- Holds a sensor board at a fixed height over the brake in a robot joint. Sizes run from the brake's back, z = 0.
- Brake: a central recess Ø44, 2.2 mm deep. Three M3 screws at 100/220/340° clamp both brake and carrier to the housing, gripping 6 mm of the carrier.
- Board: Ø64, underside at z = 12.4. Three M3 studs at 80/200/320° hold it, reaching 4.4 mm below its underside; two 2 mm dowels at 20/140° locate it.
- Hexagon posts, 5 mm across flats, pass at 60/180/300° and mustn't touch. They carry knocks from the outer cap.
- All these lie on a 54 mm circle.
- A code ring hub Ø37 spins in the middle.
- A cable clip with a ribbed stud, 3.1 mm over the ribs and 4 mm long, is pressed into a 3 mm hole in the side at 0°, z = 5.
- 7,200 a year.

The sensor's gap depends on this part's height, and its place over the code ring on the centring, so I make it one stiff ring, turned from 6061 bar. A pilot of 43.96 mm drops 2 mm into the brake's recess and centres it. From the shoulder that stands on the brake to the face under the board it measures 12.4 mm; with the pilot the part is 14.4 mm long.

The bore is 40 mm, 1.5 mm clear of the spinning hub. The outside is 64 mm, like the board. That leaves a band wide enough for every hole on the 54 mm circle, all drilled along the axis:
- Brake screws: 6 mm counterbores leave a 6 mm web, so the heads sit well below the board.
- Studs: M3 threads, 8.5 mm deep.
- Dowels: 2 mm holes, 4 mm deep.
- Posts: 6.4 mm through holes. A post measures 5.8 mm over its corners, so 0.3 mm stays free and knocks on the cap don't reach the sensors.

One radial hole, 3 mm across and 5 mm deep, takes the cable clip.

CAD program (build123d, mm):

```python
"""Board carrier. Stands on the brake round the motor's code ring. Two dowels locate the reading board on it; the cap's posts pass without touching."""

import math
from build123d import *

SLIP = 0.04
CLEARANCE = {2: 2.4, 2.5: 2.9, 3: 3.4, 6: 6.6}
M3_COUNTERBORE = 6
EDGE = 0.3
POST_PCD, POST_ANGLES, BOARD_ANGLES, BRAKE_ANGLES, DOWEL_ANGLES = 54, (60, 180, 300), (80, 200, 320), (100, 220, 340), (20, 140)
POST_ROOM = 6.4
SPACER_HOLE = 8.5
DOWEL_D = 2
DOWEL_IN = 4
CARRIER_D = 64
CARRIER_BORE = 40
CARRIER_H = 12.4
CARRIER_WEB = 6
CARRIER_PILOT_D = 44
CARRIER_PILOT = 2
CLIP_AT = 5
CLIP_STUD = 3
CLIP_STUD_L = 4


def sin(a):
    return math.sin(math.radians(a))


def cos(a):
    return math.cos(math.radians(a))


def polar(r, a):
    return r * cos(a), r * sin(a)


def broken(points):
    """A line of points (r, z); a third number chamfers that corner."""
    out = []
    for k, (r, z, *cut) in enumerate(points):
        for other in (points[k - 1], points[(k + 1) % len(points)]) if cut else ():
            far = math.dist((r, z), other[:2])
            out.append((r + (other[0] - r) * cut[0] / far, z + (other[1] - z) * cut[0] / far))
        out += [] if cut else [(r, z)]
    return out


def outline(points):
    """The half section through points (r, z), to be turned about Z."""
    return Face(Wire.make_polygon([(r, 0, z) for r, z in broken(points)]))


def bolt_circle(pcd, angles, z, up=True):
    """Places on a circle, with Z pointing out of the face."""
    return [Pos(*polar(pcd / 2, a), z) * Rot(0 if up else 180, 0, 0) for a in angles]


def radial(r, z, angles):
    """Places round a cylinder, with Z pointing outward."""
    return [Rot(0, 0, a) * Pos(r, 0, z) * Rot(0, 90, 0) for a in angles]


def drilled(places, d, depth):
    """Holes of the given depth under the places, in the piece that is being built."""
    with Locations(*places):
        Cylinder(d / 2, depth, align=(Align.CENTER, Align.CENTER, Align.MAX), mode=Mode.SUBTRACT)


def turned(lines):
    """Adds the body between an outside and an inside line, both drawn from low z to high."""
    outside, inside = lines
    revolve(outline([*outside, *inside[::-1]]), Axis.Z)


def board_carrier_lines():
    pilot = (CARRIER_PILOT_D - SLIP) / 2
    return [(pilot, -CARRIER_PILOT, EDGE), (pilot, 0), (CARRIER_D / 2, 0, EDGE), (CARRIER_D / 2, CARRIER_H, EDGE)], [(CARRIER_BORE / 2, -CARRIER_PILOT, EDGE), (CARRIER_BORE / 2, CARRIER_H, EDGE)]


def clip_place():
    return radial(CARRIER_D / 2, CLIP_AT, [0])[0]


with BuildPart() as part:
    turned(board_carrier_lines())
    drilled(bolt_circle(POST_PCD, BRAKE_ANGLES, CARRIER_H), CLEARANCE[3], CARRIER_H)
    drilled(bolt_circle(POST_PCD, BRAKE_ANGLES, CARRIER_H), M3_COUNTERBORE, CARRIER_H - CARRIER_WEB)
    drilled(bolt_circle(POST_PCD, BOARD_ANGLES, CARRIER_H), 3, SPACER_HOLE)
    drilled(bolt_circle(POST_PCD, POST_ANGLES, CARRIER_H), POST_ROOM, CARRIER_H)
    drilled(bolt_circle(POST_PCD, DOWEL_ANGLES, CARRIER_H), DOWEL_D, DOWEL_IN)
    drilled([clip_place()], CLIP_STUD, CLIP_STUD_L + 1)

result = part.part
```
